- Far side of the crank that works a walking robot's left knee through a rod. It holds the far end of the rod's pin and the axle of the crank's second bearing.
- Datum: crank axis on the drive's output face; x toward the rod's pin, z away from the drive.
- The crank plate fills z = 0 to 9. It has M8 threads at (43, 29.5) and (17, 35), and an 8.02 mm dowel hole at (30, 32).
- Rod pin: 15 mm, at (50, 0), full size up to z = 27.5 and tapered beyond. The rod's bearing needs z = 9 to 21.2 free.
- Rod: 38 mm eye; straight flanks taper from it to a shank 13 mm wide, which they meet 29 mm from the pin. It lies on the −y side, and swings from 27.5 to 152.5 degrees off the +x direction.
- Axle: 20.04 mm, on the crank axis; it must not turn in this part. Its 19.98 mm end runs on into a 20 mm bore in the crank plate.
- A fixed wall stands at z = 30.
- Peak rod force 8.2 kN, half of it here.
- 50 a year.

The pin needs support on both sides of the rod, so this piece is a plate with a bridge back to the crank. The rod only ever lies on −y, and the bridge stands on +y.

It is milled from 7075-T6. The plate runs from z = 21.2 to 28.5, which leaves 1.5 mm to the fixed wall. The hole's lead-in and the pin's tapered end leave 5.8 mm of contact, so half the rod's force on the pin hole gives 4,100 / (15 × 5.8) = 47 MPa.

The bridge is hollowed to 41 mm round the pin, 1.5 mm clear of the rod's eye. A 27 mm hub surrounds the axle. At the end of the swing the rod's centre passes 23.1 mm from the axis, so its shank clears the hub by 3 mm. The tightest place is at that end too: the rod's tapered neck passes the edge of the hollow by 0.65 mm.

The axle is pressed into a 20 mm bore 19.5 mm long, and its end centres the part on the crank. Two countersunk M8 screws clamp the bridge to the crank, and a pressed 8 mm dowel between them fixes its angle.

The part in OpenSCAD (millimetres):

```openscad
// Left crank cheek. It puts the pin in double shear and carries the axle of the crank's second bearing. Its bridge stands on the side that the rod never crosses.

$fn = 96;

CLEAR = 9;  // clearance hole of an M8 screw
SUNK_HEAD = 2.24;  // ISO 10642 head, in diameters
KNEE_BEARING = [20, 37, 17, 18];  // sealed needle bearing NA4904: bore, outside, width of the outer ring and of the inner
ROD_BEARING = [15, 26, 9, 12];  // sealed spherical bearing GE15, likewise
PRESS = 0.02;
LEAD_IN = 0.5;

plate = 8;
seat_screw = 5;
rise = plate + seat_screw + 0.5;  // the output face clears the seat's screw heads

KNEE_SEAT = 126;
CHEEK = [75, 82.5];
KNEE_CRANK = 50;
KNEE_PAD = 9;
CRANK_BOLTS = [[43, 29.5], [17, 35]];  // where the crank's cheek is screwed to it
CRANK_DOWEL = [30, 32, 8];  // where it is dowelled, and the dowel's diameter
CRANK_LOBE = 21;  // diameter round each screw
KNEE_EYE = 38;
KNEE_EAR = 34;
KNEE_SLOT = [KNEE_SEAT - rise - KNEE_PAD - ROD_BEARING[3] - 0.2, KNEE_SEAT - rise - KNEE_PAD];  // the rod's bearings lie in it, in the crank and in the shin
KNEE_THRUST = [26, 44, 1.5];
KNEE_TONGUE = CHEEK[1] + KNEE_THRUST[2];
KNEE_SHAFT = KNEE_BEARING[0];
KNEE_PIVOT = ROD_BEARING[0];  // the rod's pins

KNEE_GAP = KNEE_SLOT[1] - KNEE_SLOT[0];
CRANK_CHEEK = KNEE_SLOT[0] - KNEE_TONGUE;
CRANK_HIGH = KNEE_PAD + KNEE_GAP + CRANK_CHEEK;
top = KNEE_PAD + KNEE_GAP;
eps = 0.01;


// A line that runs tight round the discs [u, v, d].
module belt(discs) {
    hull()
        for (c = discs)
            translate([c[0], c[1]])
                circle(d = c[2]);
}

function discs(spots, d) = [for (s = spots) [s[0], s[1], d]];

// A hole down from the origin; mouth is the diameter of a 90 degree countersink or lead-in.
module drill(d, depth, mouth = 0) {
    translate([0, 0, -depth])
        cylinder(d = d, h = depth + eps);
    if (mouth > d)
        translate([0, 0, -(mouth - d) / 2])
            cylinder(d1 = d, d2 = mouth + 2 * eps, h = (mouth - d) / 2 + eps);
}

module bridge() {
    translate([0, 0, KNEE_PAD])
        linear_extrude(KNEE_GAP + eps)
            difference() {
                belt(concat([[0, 0, KNEE_SHAFT + 7]], discs(CRANK_BOLTS, CRANK_LOBE)));
                translate([KNEE_CRANK, 0])
                    circle(d = KNEE_EYE + 3);
            }
}

module crank_plate() {
    translate([0, 0, top])
        linear_extrude(CRANK_CHEEK)
            belt(concat([[0, 0, KNEE_EAR], [KNEE_CRANK, 0, KNEE_EAR]], discs(CRANK_BOLTS, CRANK_LOBE)));
}

difference() {
    union() {
        bridge();
        crank_plate();
    }

    // axle
    translate([0, 0, CRANK_HIGH])
        drill(KNEE_SHAFT, CRANK_HIGH - KNEE_PAD + eps, KNEE_SHAFT + 2 * LEAD_IN);

    // rod's pin, from inside the slot
    translate([KNEE_CRANK, 0, top])
        rotate([180, 0, 0])
            drill(KNEE_PIVOT, CRANK_CHEEK + eps, KNEE_PIVOT + 2 * LEAD_IN);

    // countersunk screws
    for (s = CRANK_BOLTS)
        translate([s[0], s[1], CRANK_HIGH])
            drill(CLEAR, CRANK_HIGH - KNEE_PAD + eps, SUNK_HEAD * 8);

    // blind dowel hole
    translate([CRANK_DOWEL[0], CRANK_DOWEL[1], KNEE_PAD])
        rotate([180, 0, 0])
            drill(CRANK_DOWEL[2] - PRESS, 8);
}
```
